The output shaft of a wet-running servo carries the last gear wheel and drives the horn. Heights count from the thrust bearing's underside.

- Two 5 x 8 x 2 bearings, -4.2 to -0.2.
- Thrust bearing 6 x 12, 0 to 4.5; its upper washer turns with the shaft, and its balls run on a 9 mm circle.
- Driving pinion: module 0.4, 14 teeth, shift +0.6, 8.48 mm away, teeth from 8.55 to 13.0. We want 2:1.
- Above the pinion, from 13.0 to 16.55, its 10.17 mm wheel passes close to the shaft.
- Below the pinion, from 5.5 to 6.7, an 8.73 mm wheel on the same axis reaches over the thrust bearing.
- Shim 6.05 x 7 x 0.2 from 18.15, then two 6 x 10 x 2.5 bearings, 18.4 to 23.4, and an O-ring for 6 mm at 24 to 25.1.
- Horn: 5 mm square, from 26.4 to 31.7, side set screw at 29.1.
- A magnet holder with a 3 mm stem is bonded into the lower end.

Loads: 1.08 N m peak, 129.55 N sideways at the set screw, 1,025 N downward. Keep it light. 1,200 a year.

The end stands in the wet and the teeth carry the full torque, so I choose 420 stainless, hardened through, and make wheel and shaft one piece. It is turned, the square milled, the 28 teeth hobbed and the journals ground.

Everything above the wheel slides on from the top. So the square's corners are cut to 5.9 mm, just under the 6 mm journal, and a short taper leads the seal on.

A flange 9.5 mm across and 0.8 thick backs the thrust washer over its balls. The washer's seat is 6.01 mm, so it stays put. Between wheel and shim the body is 6.5 mm, which clears the passing wheel by 0.14 mm.

A 3.05 mm hole, 28 mm deep, takes the holder's stem and saves 1.6 g. At the upper bearing the side load bends the hollow section at 900 / 19.8 = 45 MPa. The hole ends below the square, which stays solid. A shallow dimple seats the set screw.

The model, in FreeCAD:

```python
"""Output shaft. z = 0 is its lower end, 4.2 below the thrust bearing's underside.

The heights among the constants count from a level 24.3 below that underside.
"""

import math
import FreeCAD as App
import Part
from FreeCAD import Vector


class Gear:
    def __init__(self, module, teeth, shift, addendum, thinning):
        self.module, self.teeth, self.shift = module, teeth, shift
        self.addendum, self.thinning = addendum, thinning


class Ring:
    def __init__(self, bore, outside, width):
        self.bore, self.outside, self.width = bore, outside, width


LEAD_IN = 0.3
PRESSURE_ANGLE, DEDENDUM = 20, 1.25
THIN_SLOW = 0.008
OUTPUT_WHEEL = Gear(0.4, 28, -0.4, 0.9, THIN_SLOW)
SECOND_FLOOR = 29.6
BOSS_FACE = 42.7
END_PLAY = 0.05
SHOULDER = 0.2
OUTPUT_WHEEL_Z = (32.85, 37.15)
FOOT_BEARING, HEAD_BEARING, THRUST = Ring(5, 8, 2), Ring(6, 10, 2.5), Ring(6, 12, 4.5)  # MR85, MR106, F6-12M
OUTPUT_SHIM = Ring(6.05, 7, 0.2)
THRUST_Z = 24.3
FOOT_SEAT = THRUST_Z - SHOULDER - 2 * FOOT_BEARING.width
SQUARE, SQUARE_FOOT, SHAFT_TOP, SQUARE_CORNERS, SQUARE_TOP_R, SQUARE_ROOT_R, RAMP = 5, 50.7, 56, 5.9, 0.8, 0.5, 0.4
DIMPLE_D, DIMPLE_Z, DIMPLE_DEEP, DIMPLE_R = 3.3, 53.4, 0.35, 0.3
SHAFT_FOOT = FOOT_SEAT
SHAFT_BODY = 6.5
THRUST_SEAT_LONG, THRUST_FLANGE = 1.9, 9.5  # the flange backs the thrust washer over its balls
THRUST_PRESS = 0.01  # an m5 seat holds the thrust bearing's shaft washer
GLUE_GAP = 0.05
STEM_D = 3
STEM_HOLE_DEEP = 28
UP = Vector(0, 0, 1)


def involute(angle):
    return math.tan(angle) - angle


def tip_d(gear):
    return gear.module * (gear.teeth + 2 * (gear.shift + gear.addendum))


def root_d(gear):
    return gear.module * (gear.teeth + 2 * (gear.shift - DEDENDUM))


def base_d(gear):
    return gear.module * gear.teeth * math.cos(math.radians(PRESSURE_ANGLE))


def half_tooth(gear, d):
    """Half the angle that a tooth spans at a diameter."""
    flank = math.radians(PRESSURE_ANGLE)
    thick = gear.module * (math.pi / 2 + 2 * gear.shift * math.tan(flank)) - gear.thinning
    return math.degrees(thick / (gear.module * gear.teeth) + involute(flank) - involute(math.acos(base_d(gear) / d)))


def polar(origin, radius, angle):
    return origin + Vector(radius * math.cos(math.radians(angle)), radius * math.sin(math.radians(angle)), 0)


def stepped(foot, *rows):
    """The steps (diameter, from, to) of a shaft above its own foot, from rows (diameter, height of the step's top)."""
    heights = [foot, *[top for _, top in rows]]
    return [(d, low - foot, top - foot) for (d, top), low in zip(rows, heights)]


THRUST_TOP, OUTPUT_SHIM_Z = THRUST_Z + THRUST.width, BOSS_FACE - END_PLAY - OUTPUT_SHIM.width
OUTPUT_STEPS = stepped(SHAFT_FOOT, (FOOT_BEARING.bore, THRUST_TOP - THRUST_SEAT_LONG), (THRUST.bore + THRUST_PRESS, THRUST_TOP), (THRUST_FLANGE, SECOND_FLOOR), (SHAFT_BODY, OUTPUT_WHEEL_Z[0]),
                       (tip_d(OUTPUT_WHEEL), OUTPUT_WHEEL_Z[1]), (SHAFT_BODY, OUTPUT_SHIM_Z), (HEAD_BEARING.bore, SQUARE_FOOT - RAMP), (SQUARE_CORNERS, SHAFT_TOP))
LOW, HIGH = 1, 2  # the two ends of a step


def spline(points):
    curve = Part.BSplineCurve()
    curve.interpolate(points)
    return curve.toShape()


def tooth_gaps(gear, z, width):
    """What the hob takes from a blank, gap by gap; one tooth stands on +x."""
    base_r, root_r, outer_r = base_d(gear) / 2, root_d(gear) / 2, tip_d(gear) / 2 + 0.01
    radii = [base_r + share * (outer_r - base_r) for share in (0, 0.1, 0.3, 0.6, 1)]
    side = [(r, half_tooth(gear, 2 * r)) for r in radii]
    centre = Vector(0, 0, z)
    near, far = [polar(centre, r, a) for r, a in side], [polar(centre, r, 360 / gear.teeth - a) for r, a in side]
    outside = polar(centre, outer_r + gear.module, 180 / gear.teeth)
    outline = Part.Wire([
        spline(near),
        Part.LineSegment(near[-1], outside).toShape(),
        Part.LineSegment(outside, far[-1]).toShape(),
        spline(far),
        Part.Arc(far[0], polar(centre, root_r, 180 / gear.teeth), near[0]).toShape(),
    ])
    gap = Part.Face(outline).extrude(UP * width)
    return [gap.rotated(Vector(), UP, k * 360 / gear.teeth) for k in range(gear.teeth)]


def rim(shape, step, end):
    """The round edge at one end of a step."""
    return [e for e in shape.Edges if isinstance(e.Curve, Part.Circle)
            and abs(e.Curve.Radius - step[0] / 2) < 1e-5 and abs(e.CenterOfMass.z - step[end]) < 1e-5]


wheel_foot, square_foot = OUTPUT_WHEEL_Z[0] - SHAFT_FOOT, SQUARE_FOOT - SHAFT_FOOT
corners = [Vector(d / 2, 0, z) for d, low, top in OUTPUT_STEPS for z in (low, top)]
# the collar leads the seal and the bearings on to the journal
corners[-2] = Vector(SQUARE_CORNERS / 2, 0, square_foot)
section = Part.makePolygon([Vector(), *corners, Vector(0, 0, OUTPUT_STEPS[-1][HIGH]), Vector()])
shaft = Part.Face(section).revolve(Vector(), UP, 360)
# the seam of the round faces lies in a tooth gap, so that it splits no tooth
shaft = shaft.rotated(Vector(), UP, 180 / OUTPUT_WHEEL.teeth)
shaft = shaft.makeChamfer(LEAD_IN, rim(shaft, OUTPUT_STEPS[0], LOW) + rim(shaft, OUTPUT_STEPS[1], LOW))
shaft = shaft.makeFillet(SQUARE_TOP_R, rim(shaft, OUTPUT_STEPS[-1], HIGH))
shaft = shaft.cut(tooth_gaps(OUTPUT_WHEEL, wheel_foot, OUTPUT_WHEEL_Z[1] - OUTPUT_WHEEL_Z[0]))

# 5 x 5 square for the horn
flat = Part.makeBox(SQUARE, 2 * SQUARE, 2 * SQUARE, Vector(SQUARE / 2, -SQUARE, square_foot))
root = Vector(SQUARE / 2, 0, square_foot)
flat = flat.makeFillet(SQUARE_ROOT_R, [e for e in flat.Edges if e.CenterOfMass.distanceToPoint(root) < 1e-5])
for k in range(4):
    shaft = shaft.cut(flat.rotated(Vector(), UP, 90 * k))

# seat for the horn's set screw
dimple = Part.makeCylinder(DIMPLE_D / 2, 1, Vector(0, DIMPLE_DEEP - SQUARE / 2, DIMPLE_Z - SHAFT_FOOT), Vector(0, -1, 0))
dimple = dimple.makeFillet(DIMPLE_R, [max(dimple.Edges, key=lambda e: e.CenterOfMass.y)])
shaft = shaft.cut(dimple)

# drilled for lightness and for the magnet holder's stem
hole_r = (STEM_D + GLUE_GAP) / 2
shaft = shaft.cut(Part.makeCylinder(hole_r, STEM_HOLE_DEEP))
shaft = shaft.cut(Part.makeCone(hole_r, 0, 0.6 * hole_r, Vector(0, 0, STEM_HOLE_DEEP)))

result = shaft
Part.show(result)
```
